Design the output shaft and its gear for a servo that peaks at 25.5 N·m; 800 a year, greased inside, rain outside. Millimetres, z up from the shaft's lower end.

A 608 bearing (bore 8) ends at z=6 and a 6001 (bore 12) spans 33 to 41, with a 0.2 shim under it. The driving pinion is 24 away: 12 teeth, module 1, 20°, shift +0.4, z=13.2 to 25.3; we want 3:1. On the pinion's axis also turn wheels of Ø35 (z=6.3 to 8.8) and Ø33.1 (25.3 to 31.8). A 12 mm lip seal runs at 42.1 to 45.1.

The output disc starts at z=45.5 with a 30° conical mouth, Ø12.3, then an 18-tooth spline, module 0.6, 25°, shift +0.65, 12/10.4, up to z=57.5, where an M5 screw clamps it. A magnet carrier needs a 4 mm hole, 3.5 deep, in the lower end. A rod adds 510 N sideways at z=58.5.

The mesh carries 25.5 / 0.018 = 1,417 N at stall, so the teeth must be case hardened. I make gear and shaft in one piece of 16MnCr5, turned and hobbed, then hardened and ground on the journals: no joint has to carry the torque between them.

The gear has 36 teeth, shifted −0.4, with 11.5 mm of face between the two wheels. The necks are set by those wheels: 11 mm below leaves 1 mm beside the first, and 14 mm above leaves 0.4 mm beside the second. Both are shoulders for the bearings. The undercut of each journal runs right up to its shoulder, 0.2 mm deep, with a 0.15 mm radius in the corner. A round-ended groove, 1 mm wide and 0.15 mm deep, would stop 0.14 mm short of the shoulder and leave a sharp corner that the grinding wheel can't reach.

Above the seal's track a 30° cone leads the lips on and seats the disc. The weakest section is the 10 mm neck under the spline with the M5 thread inside, at 139 MPa in shear, so its corners have a 1 mm radius. The spline is thinned 0.03 mm for its nickel.

To save mass, the gear's underside is dished 7.5 mm deep and the magnet carrier's hole runs on to 28 mm.

CAD program (CadQuery, mm):

```python
"""Output gear. One piece with its shaft: journal, neck past the Ø35 wheel, gear, neck past the Ø33.1 wheel, journal, the seal's track, cone and spline."""

import math
import cadquery as cq


class Gear:
    def __init__(self, module, teeth, shift, face, thinned, addendum=1, pressure_angle=20):
        self.module = module
        self.teeth = teeth
        self.shift = shift
        self.face = face
        self.thinned = thinned
        self.addendum = addendum
        self.pressure_angle = pressure_angle


LEAD_IN = 0.3
M5 = 5
TAP_DRILL = {M5: 4.2}
DRILL_POINT = 140
OUTPUT_GEAR = Gear(1, 36, -0.4, 11.5, 0.03)
JOURNAL_PLAY = 0.005
DISH_HUB, DISH_RIM, DISH_DEPTH = 12, 27.2, 7.5  # the recess that lightens a wheel, under a rim of 1.2 tooth depths
QUENCH_R = 0.5  # in inside corners, against cracks in the quench
LOWER_BEARING_BORE, UPPER_BEARING_BORE = 8, 12
LOWER_JOURNAL_D, UPPER_JOURNAL_D = LOWER_BEARING_BORE - JOURNAL_PLAY, UPPER_BEARING_BORE - JOURNAL_PLAY  # h5: shaft and cover lift out by hand
LOWER_JOURNAL_L, LOWER_NECK_D, UPPER_NECK_D = 6, 11, 14  # the necks are the bearings' shoulders, 10 and 14 at the least
OUTPUT_GEAR_AT, UPPER_JOURNAL_AT, SEAL_TRACK_AT, CONE_AT, SPLINE_AT, OUTPUT_L = 13.3, 32.7, 41.3, 45.8, 50.6, 57.2
UNDERCUT, UNDERCUT_R = 0.2, 0.15  # the groove at each journal's shoulder, in which the grinding wheel runs out; it is deeper than its corner's radius, to keep that clear of the wheel
SEAL_TRACK_D = 11.95  # with its nickel it still passes the bearing
CONE_ANGLE, SPLINE_NECK_D, SPLINE_NECK_R = 30, 10, 1  # the cone leads the seal's lips on, and is the seat of the disc
SPLINE = Gear(0.6, 18, 0.65, OUTPUT_L - SPLINE_AT, 0.03, 0.2, 25)
CENTRE_TAP_DEPTH, CENTRE_DRILL_DEPTH, HOLLOW_DEPTH = 7.7, 9, 28  # the magnet holder's hole runs on, to save weight
HOLDER_STEM_D = 4
CONE_SLOPE = 2 * math.tan(math.radians(CONE_ANGLE))  # of the diameter


def polar(radius, degrees):
    return radius * math.cos(math.radians(degrees)), radius * math.sin(math.radians(degrees))


def turned(points):
    """A round piece from the (diameter, height) pairs of its half section."""
    return cq.Workplane("XZ").polyline([(d / 2, z) for d, z in points]).close().revolve()


def drill_tip(d):
    """The height of the drill's point."""
    return d / 2 / math.tan(math.radians(DRILL_POINT / 2))


def tip_diameter(gear):
    return gear.module * (gear.teeth + 2 * gear.addendum + 2 * gear.shift)


def root_diameter(gear):
    return gear.module * (gear.teeth - 2.5 + 2 * gear.shift)


def teeth(gear, z):
    """The outline of involute teeth at height z, one of them centred on +x."""
    angle = math.radians(gear.pressure_angle)
    base = gear.module * gear.teeth / 2 * math.cos(angle)
    tip, root = tip_diameter(gear) / 2, root_diameter(gear) / 2
    at_base = (math.pi / 2 + 2 * gear.shift * math.tan(angle) - gear.thinned / gear.module) / gear.teeth + math.tan(angle) - angle
    foot = root if root > base - 0.02 else base
    radii = [foot + (tip - foot) * k / 4 for k in range(5)]
    rolls = [math.acos(min(1, base / r)) for r in radii]
    flank = [(r, math.degrees(at_base - math.tan(roll) + roll)) for r, roll in zip(radii, rolls)]
    pitch, at_foot = 360 / gear.teeth, flank[0][1]
    outline = cq.Workplane("XY", origin=(0, 0, z)).moveTo(*polar(root, -at_foot))
    for middle in (k * pitch for k in range(gear.teeth)):
        rising = [polar(r, middle - half) for r, half in flank]
        falling = [polar(r, middle + half) for r, half in reversed(flank)]
        if foot > root:
            outline = outline.lineTo(*rising[0])
        outline = (
            outline.spline(rising[1:], includeCurrent=True)
            .threePointArc(polar(tip, middle), falling[0])
            .spline(falling[1:], includeCurrent=True)
        )
        if foot > root:
            outline = outline.lineTo(*polar(root, middle + at_foot))
        outline = outline.threePointArc(polar(root, middle + pitch / 2), polar(root, middle + pitch - at_foot))
    return outline.close()


def dish_room(z):
    """Opens downwards at height z."""
    return (
        cq.Workplane("XY", origin=(0, 0, z))
        .circle(DISH_RIM / 2)
        .circle(DISH_HUB / 2)
        .extrude(DISH_DEPTH)
        .edges(">Z")
        .fillet(QUENCH_R)
    )


def circles(piece, *places):
    """A round piece's edges at (diameter, height) pairs."""
    return piece.edges("%CIRCLE").filter(
        lambda e: any(abs(2 * e.radius() - d) + abs(e.Center().z - z) < 1e-3 for d, z in places)
    )


NECK_AT = CONE_AT + (SEAL_TRACK_D - SPLINE_NECK_D) / CONE_SLOPE
UNDERCUTS = (LOWER_JOURNAL_D - 2 * UNDERCUT, LOWER_JOURNAL_L - QUENCH_R), (UPPER_JOURNAL_D - 2 * UNDERCUT, UPPER_JOURNAL_AT + QUENCH_R)


def undercuts():
    """The half section of the grooves at the journals' shoulders."""
    return (
        cq.Sketch()
        .push([(d / 2 + UPPER_NECK_D / 2, z) for d, z in UNDERCUTS])
        .rect(UPPER_NECK_D, 2 * QUENCH_R)
        .reset()
        .vertices()
        .fillet(UNDERCUT_R)
    )


def spline_run_out():
    """The half section of the groove under the spline: the cone, and a radius at each end of the neck."""
    outside = 2 * SPLINE_NECK_R + UPPER_NECK_D
    corners = [(outside, CONE_AT), (SEAL_TRACK_D, CONE_AT), (SPLINE_NECK_D, NECK_AT), (SPLINE_NECK_D, SPLINE_AT), (outside, SPLINE_AT), (outside, CONE_AT)]
    return cq.Sketch().polygon([(d / 2, z) for d, z in corners]).vertices("<X").fillet(SPLINE_NECK_R)


lower, upper, gear_top, tips = LOWER_JOURNAL_D, UPPER_JOURNAL_D, OUTPUT_GEAR_AT + OUTPUT_GEAR.face, tip_diameter(SPLINE)
shaft = turned([
    (0, 0), (lower - 2 * LEAD_IN, 0), (lower, LEAD_IN), (lower, LOWER_JOURNAL_L), (LOWER_NECK_D, LOWER_JOURNAL_L), (LOWER_NECK_D, OUTPUT_GEAR_AT),
    (UPPER_NECK_D, gear_top), (UPPER_NECK_D, UPPER_JOURNAL_AT), (upper, UPPER_JOURNAL_AT), (upper, SEAL_TRACK_AT),
    (SEAL_TRACK_D, SEAL_TRACK_AT), (SEAL_TRACK_D, NECK_AT), (0, NECK_AT)])
shaft = shaft.union(teeth(OUTPUT_GEAR, OUTPUT_GEAR_AT).extrude(OUTPUT_GEAR.face))
shaft = circles(shaft, (LOWER_NECK_D, OUTPUT_GEAR_AT), (UPPER_NECK_D, gear_top)).fillet(QUENCH_R)
shaft = shaft.cut(cq.Workplane("XZ").placeSketch(undercuts()).revolve())
shaft = shaft.cut(dish_room(OUTPUT_GEAR_AT))

spline = teeth(SPLINE, NECK_AT).extrude(OUTPUT_L - NECK_AT).rotate((0, 0, 0), (0, 0, 1), 180 / SPLINE.teeth)
shaft = shaft.union(spline)
shaft = shaft.cut(cq.Workplane("XZ").placeSketch(spline_run_out()).revolve())
lead = [(tips - 2 * LEAD_IN, OUTPUT_L), (tips + 2 * LEAD_IN, OUTPUT_L - 2 * LEAD_IN), (tips + 2 * LEAD_IN, OUTPUT_L)]
shaft = shaft.cut(turned(lead))

tap_end, drill_end = OUTPUT_L - CENTRE_TAP_DEPTH, OUTPUT_L - CENTRE_DRILL_DEPTH
centre_hole = turned([
    (0, OUTPUT_L), (M5, OUTPUT_L), (M5, tap_end), (TAP_DRILL[M5], tap_end),
    (TAP_DRILL[M5], drill_end), (0, drill_end - drill_tip(TAP_DRILL[M5]))])
hollow = turned([
    (0, 0), (HOLDER_STEM_D + 2 * LEAD_IN, 0), (HOLDER_STEM_D, LEAD_IN),
    (HOLDER_STEM_D, HOLLOW_DEPTH), (0, HOLLOW_DEPTH + drill_tip(HOLDER_STEM_D))])
shaft = shaft.cut(centre_hole).cut(hollow)

result = shaft
```
